One piece is to roof the battery bay of a toy drone and carry what lies above it. 100,000 a year.

Datum: floor, centre; y to the tail.
- Frame: 3 mm bosses, tops at z 19, at (±7.3, -35) and (±17.5, 0), with 1.1 mm pilots. Battery top: z 18.8; it enters from the tail.
- Shell ribs press down at z 20.1, y 41 to 44.
- Flight board: underside z 22.6, holes at (±9.6, -14.6) and (±9.6, 37.4); a key is pressed at (0, -1.7). Its battery plug hangs through at x ±4.5, y -26.5 to -17.7.
- Video board: underside z 29.5, holes at (±6.6, -29.1).
- Nose cover: 3 mm bosses end at z 29.1, at (±11, -24.8), screwed from below.
- Servo: 6.2 mm wide about y -34.8, underside z 22.9, with an ear down to z 20.7 at x 2.2 to 3.1. Its 14 mm pinion turns at z 26, x 9.5 to 11. Beside it, the shell's seat for its hub comes down to z 19, from x 11.5 outward, y -39.3 to -30.5.
- Camera: stop it at y -39.3, z 34.8, against 1.2 N.
- Foam pad at (0, -33.2), top z 14.5: squeeze it 0.45 mm. It lies on the flow camera, whose flex rises through the deck at (0, -29.5).

It shows behind the camera; make it dark.

Everything stands on one plate, so a single moulding sets all the heights. The plate is 1.1 mm of black ABS from z 19 to 20.1, which leaves the battery 0.2 mm and fits under the shell's ribs. A chamfer at the tail leads the battery in.

Posts about 3 mm thick rise to both boards, and two more carry the flight board beside the key. The strip of plate under them is 5 mm wide and gives too, so a hard press bends the board about 0.2 mm, until the plate rests on the battery. Two tubes take the nose cover's screws from below, with a shallow recess on top for its bosses. Collars under the side ears fit over two frame bosses and locate the deck before it's screwed down.

The servo drops between cradle walls 6.3 mm apart, flared at the top. The front wall carries on up to z 34.8 as the camera's stop, about 4 mm wide. A rib below ends at z 14.05 and squeezes the pad. The plate is cut away for the pinion and its seat, the battery plug and the flex.

CAD program (FreeCAD, mm):

```python
"""Deck. Roof of the battery bay; carries the boards and the tilt drive."""

import FreeCAD as App
import Part
from FreeCAD import Vector
from math import radians, tan

JOINT = 19  # height of the joint between lower frame and upper shell
WALL = 1.1
DRAFT = 0.6
POCKET_Y = -39.3
WINDOW_TOP = 35.1
KEY_Y = -1.7
CAMERA_Y = -49.3
CAMERA_Z = 26
GEAR_M = 0.5
WHEEL_TEETH = 32
PINION_TEETH = 26
GEAR_X = 9.25
JOURNAL_D = 5
DRIVE_Y = CAMERA_Y + GEAR_M * (WHEEL_TEETH + PINION_TEETH) / 2
SERVO_W = 6.2
SERVO_FOOT = CAMERA_Z - SERVO_W / 2
CRADLE_X = 3.7
STOP_W = 4.4
STOP_TOP = WINDOW_TOP - 0.3
DECK_TOP, DECK_X, DECK_FRONT, DECK_REAR = JOINT + WALL, 14, -38, 44
BOARD_Z = 22.6
VIDEO_Z = 29.5
FLOW_Y = -31.8
FLOW_Z = 9
FLOW_H = 4
FLEX_Y = -29.5
CUSHION_Y = FLOW_Y - 1.4
CUSHION_T = 1.5
CUSHION_SQUEEZE = 0.45
PLUG_X = 4.5
PLUG_FRONT = -26.5
BLADE_L = 4.3
PACK_FRONT = -22
PILOT = 1.1
CLEAR = 1.6
BOSS_D = 3
HEAD_ROOM = 3.1


def both(x, y):
    return [(x, y), (-x, y)]


DECK_SCREWS = both(7.3, -35) + both(17.5, 0)
BOARD_SCREWS = both(9.6, -14.6) + both(9.6, 37.4)
KEEPER_SCREWS = both(6.6, -29.1)
COVER_SCREWS = both(11, -24.8)
KEY_POSTS = both(5.6, KEY_Y + 2)


def slab(width, length, y, corner):
    """A plate as thick as the deck, centred on x = 0 and y, with rounded corners."""
    box = Part.makeBox(width, length, WALL, Vector(-width / 2, y - length / 2, JOINT))
    return box.makeFillet(corner, [e for e in box.Edges if e.BoundBox.ZLength > WALL / 2])


def slot(reach, d):
    """A plate as thick as the deck, with round ends centred on x = -reach and x = reach."""
    r = d / 2
    a, b = Vector(-reach, -r, JOINT), Vector(reach, -r, JOINT)
    c, e = Vector(reach, r, JOINT), Vector(-reach, r, JOINT)
    outline = Part.Wire([
        Part.LineSegment(a, b).toShape(),
        Part.Arc(b, Vector(reach + r, 0, JOINT), c).toShape(),
        Part.LineSegment(c, e).toShape(),
        Part.Arc(e, Vector(-reach - r, 0, JOINT), a).toShape(),
    ])
    return Part.Face(outline).extrude(Vector(0, 0, WALL))


def prism(points, half):
    """A profile given in y and z, extruded from x = -half to x = half."""
    outline = Part.makePolygon([Vector(-half, y, z) for y, z in points + points[:1]])
    return Part.Face(outline).extrude(Vector(2 * half, 0, 0))


def block(x0, x1, y0, y1, root, tip, draft):
    """A rib or pad that narrows by its draft from the height root to the height tip."""
    a, b, h = (x1 - x0) / 2, (y1 - y0) / 2, abs(tip - root)
    s = h * tan(radians(draft))
    wedge = Part.makeWedge(-a, 0, -b, -b + s, -a + s, a, h, b, b - s, a - s)
    wedge.Placement = App.Placement(
        Vector((x0 + x1) / 2, (y0 + y1) / 2, root),
        App.Rotation(Vector(1, 0, 0), 90 if tip > root else -90),
    )
    return wedge


def posts(places, d, root, tip, draft=DRAFT):
    """Round bosses or core pins, d across at the tip."""
    h, way = abs(tip - root), Vector(0, 0, tip - root)
    wide = d / 2 + h * tan(radians(draft))
    points = [Vector(x, y, root) for x, y in places]
    return [Part.makeCone(wide, d / 2, h, p, way) if draft else Part.makeCylinder(d / 2, h, p, way) for p in points]


def holes(places, d, mouth, floor):
    return posts(places, d, mouth, floor, 0)


front, back, ear_d = DRIVE_Y - SERVO_W / 2 - 0.05, DRIVE_Y + SERVO_W / 2 + 0.05, BOSS_D + 2

part = slab(2 * DECK_X, DECK_REAR - DECK_FRONT, (DECK_FRONT + DECK_REAR) / 2, 2)
part = part.fuse(slot(DECK_SCREWS[2][0], ear_d)).removeSplitter()
for y, width, length in ((-8.5, 14, 13), (11, 19, 16), (28.2, 15, 14)):
    part = part.cut(slab(width, length, y, 2))
part = part.cut(Part.makeBox(2 * PLUG_X + 0.4, PACK_FRONT + BLADE_L - PLUG_FRONT + 0.4, WALL, Vector(-PLUG_X - 0.2, PLUG_FRONT - 0.15, JOINT)))
part = part.cut(slab(4.4, 6, FLEX_Y - 1 + 6 / 2, 0.5))  # the flow camera's flex slides in from the plug's window
part = part.cut(Part.makeBox(8, 10, WALL, Vector(GEAR_X - 0.3, DRIVE_Y + JOURNAL_D / 2 + 2.2 - 10, JOINT)))  # the pinion and its seat

# lead-in for the battery
part = part.cut(prism([(DECK_REAR - 2, JOINT), (DECK_REAR, JOINT), (DECK_REAR, JOINT + 0.5)], DECK_X))

bosses = posts(BOARD_SCREWS, BOSS_D + 0.2, DECK_TOP, BOARD_Z) + posts(KEEPER_SCREWS, BOSS_D, DECK_TOP, VIDEO_Z)
bosses += posts(COVER_SCREWS, HEAD_ROOM + 2, DECK_TOP, VIDEO_Z)
bosses += posts(KEY_POSTS, 2.2, DECK_TOP, BOARD_Z)  # carry the board under the key
bosses += holes(DECK_SCREWS[2:], ear_d, JOINT, JOINT - 1)  # collars that locate it on two of the frame's bosses
part = part.fuse(bosses).removeSplitter()
part = part.cut(posts(DECK_SCREWS[2:], BOSS_D + 0.06, JOINT - 1, JOINT, 10))

# The servo's cradle, and on its front wall the stop that the snout meets just past upright
cradle = [block(-CRADLE_X, CRADLE_X, front - 1.1, front + 0.8, JOINT + 0.2, CAMERA_Z, DRAFT)]
for x in (-CRADLE_X, CRADLE_X):
    cradle.append(block(x - 0.55, x + 0.55, front - 1.1, back + 1.1, JOINT + 0.2, CAMERA_Z, DRAFT))
part = part.fuse(cradle).removeSplitter()
servo = [
    (front, SERVO_FOOT),
    (back, SERVO_FOOT),
    (back + 0.03, CAMERA_Z - 0.8),
    (back + 0.4, CAMERA_Z),
    (front - 0.4, CAMERA_Z),
    (front - 0.03, CAMERA_Z - 0.8),
]
part = part.cut(prism(servo, CRADLE_X + 0.6))
part = part.fuse(block(-STOP_W / 2, STOP_W / 2, POCKET_Y - 0.2, front, JOINT + 0.2, STOP_TOP, DRAFT))
part = part.fuse(block(-3, 3, CUSHION_Y - 0.55, CUSHION_Y + 0.55, JOINT, FLOW_Z + FLOW_H + CUSHION_T - CUSHION_SQUEEZE, DRAFT))  # presses on the flow camera's pad
part = part.removeSplitter()

part = part.cut(holes(DECK_SCREWS, CLEAR, JOINT, DECK_TOP) + holes(BOARD_SCREWS, PILOT, BOARD_Z, JOINT) + holes(KEEPER_SCREWS, PILOT, VIDEO_Z, VIDEO_Z - 5))
part = part.cut(holes(COVER_SCREWS, CLEAR, JOINT, VIDEO_Z))
part = part.cut(holes(COVER_SCREWS, BOSS_D + 0.2, VIDEO_Z, VIDEO_Z - 0.4))
part = part.cut(posts(COVER_SCREWS, HEAD_ROOM, JOINT, VIDEO_Z - 1.5))

result = part.removeSplitter()
Part.show(result)
```
